This plate closes the body of a small racing quadcopter and ties the roots of its four arms together. Positions are from the centre of the four motors, x across and y aft, in mm.

1. It is screwed to four M3 standoffs at (±15.3, -48) and (±11.6, 18.7).
2. Arm tabs of 6 x 1.9 come up through it at (±13.1, -39.8), lying 31 degrees from the cross axis, and at (±15, 15), lying at 45 degrees. Each may push with 55 N in the plate's plane.
3. A video unit hangs beneath by four M2 screws at (±10, -22) and (±10, -2).
4. Propellers sweep circles of 64.1 radius about (±80, ±80) at the plate's own height.
5. A tail fin rises through it: 5.6 thick from y = 11.3 aft, and widening from y = 14.6 to 17.2 at y = 21.
6. Every gram counts. We need 500 a year.

The load is small and lies in the plane, so I choose thin sheet: 1.52 mm of 7075-T6, routed and drilled. Even if a tab bears on only 0.6 mm of the thickness, its end covers 1.9 x 0.6 = 1.1 mm², and 55 N makes about 50 MPa, far below the alloy's yield of about 500.

The slots are 6.1 x 2.1 mm. A router can't cut a sharp inner corner, so each has four 1.2 mm reliefs. They lie in the long sides, which leaves the ends whole for the tabs to push on.

The propellers shape the outline. Its front corners, rounded to 6 mm, stay about 4 mm outside the swept circles, and the plate narrows to a waist between the standoffs. A notch in the tail lets the fin through. Four round windows of 7 to 11.5 mm along the middle take out a little over a gram where nothing is fastened.

CAD program (FreeCAD, mm):

```python
"""Top plate."""

import FreeCAD as App
import Part
from FreeCAD import Vector
from math import atan2, cos, degrees, radians, sin, tan

M2_CLEAR = 2.2
M3_CLEAR = 3.2
MOTOR_XY = 80  # motor axes from the middle: a 226 diagonal
RAIL = 1.9
ROOF = 1.52
FRONT_POST, REAR_POST = (15.3, -48), (11.6, 18.7)
ROOT_TAB = 6
SLOT_PLAY = 0.1
RELIEF_D = 1.2
FRONT_SWEEP, REAR_SWEEP = 31, 45
FRONT_ROOT, REAR_ROOT = 78, 92  # middle of the root tabs
TOP_OUTLINE = [(0, -45.8, 22), (16, -52.3, 4.5), (20.6, -47.5, 6), (20.4, -37, 25), (14.3, -19, 50), (14.6, 0, 35), (22.6, 18.5, 4.5), (17.5, 23.6, 4), (10, 22, 4), (3, 14.6, 2), (3, 11, 1.5)]
TOP_WINDOWS = [(-40, 7), (-27, 11.5), (-13, 10), (1.5, 9.5)]  # y, diameter
STACK_Y = -12
VIDEO_PITCH = 20
CORNERS = [("front right", -1, -1, -1, 66), ("front left", 1, -1, 1, 79), ("rear left", 1, 1, -1, -15), ("rear right", -1, 1, 1, 22)]


def both_sides(x, y):
    return [(-x, y), (x, y)]


def sweep_of(sy):
    return FRONT_SWEEP if sy < 0 else REAR_SWEEP


def arm_plane(sx, sy):
    """On a motor's axis, level with the plate's underside, with x along its arm toward the body."""
    a = radians(sweep_of(sy))
    turn = degrees(atan2(-sy * sin(a), -sx * cos(a)))
    return App.Placement(Vector(sx * MOTOR_XY, sy * MOTOR_XY, 0), App.Rotation(Vector(0, 0, 1), turn))


POSTS = both_sides(*FRONT_POST) + both_sides(*REAR_POST)
VIDEO_HOLES = [(x * VIDEO_PITCH / 2, y * VIDEO_PITCH / 2) for y in (-1, 1) for x in (-1, 1)]
ROOT_SLOTS = [arm_plane(sx, sy) * App.Placement(Vector(FRONT_ROOT if sy < 0 else REAR_ROOT, 0, 0), App.Rotation()) for _, sx, sy, *_ in CORNERS]


def rounded(corners):
    """A polygon through (x, y, corner radius)."""
    points = [Vector(x, y, 0) for x, y, _ in corners]
    arcs = []
    for i, (_, _, r) in enumerate(corners):
        p = points[i]
        back = (points[i - 1] - p).normalize()
        ahead = (points[(i + 1) % len(points)] - p).normalize()
        inward = (back + ahead).normalize()
        half = back.getAngle(ahead) / 2
        arcs.append((p + back * (r / tan(half)), p + inward * (r / sin(half) - r), p + ahead * (r / tan(half))))
    edges = []
    for last, arc in zip(arcs[-1:] + arcs[:-1], arcs):
        edges.append(Part.LineSegment(last[2], arc[0]).toShape())
        edges.append(Part.Arc(*arc).toShape())
    return Part.Face(Part.Wire(edges))


def mirrored(half):
    """The corners of a whole outline from those of its +x half."""
    return half + [(-x, y, r) for x, y, r in reversed(half) if x]


def tab_slot(length):
    """Slot for a tab. Its four reliefs lie in the long sides, so that the tab bears on the whole of each end."""
    x = (length + SLOT_PLAY) / 2
    y = RAIL / 2 + SLOT_PLAY
    r = RELIEF_D / 2
    edges = []
    for s in (1, -1):
        end = Vector(s * x, s * y, 0)
        inner = Vector(s * (x - 2 * r), s * y, 0)
        far_inner = Vector(-s * (x - 2 * r), s * y, 0)
        far_end = Vector(-s * x, s * y, 0)
        edges += [
            Part.LineSegment(Vector(s * x, -s * y, 0), end).toShape(),
            Part.Arc(end, Vector(s * (x - r), s * (y + r), 0), inner).toShape(),
            Part.LineSegment(inner, far_inner).toShape(),
            Part.Arc(far_inner, Vector(-s * (x - r), s * (y + r), 0), far_end).toShape(),
        ]
    return Part.Face(Part.Wire(edges))


def hole(x, y, d):
    return Part.makeCylinder(d / 2, ROOF, Vector(x, y, 0))


plate = rounded(mirrored(TOP_OUTLINE)).extrude(Vector(0, 0, ROOF))
slot = tab_slot(ROOT_TAB).extrude(Vector(0, 0, ROOF))

cuts = [hole(0, y, d) for y, d in TOP_WINDOWS]
cuts += [slot.transformed(place.toMatrix()) for place in ROOT_SLOTS]
cuts += [hole(x, y, M3_CLEAR) for x, y in POSTS]
cuts += [hole(x, STACK_Y + y, M2_CLEAR) for x, y in VIDEO_HOLES]

result = plate.cut(cuts)
Part.show(result)
```
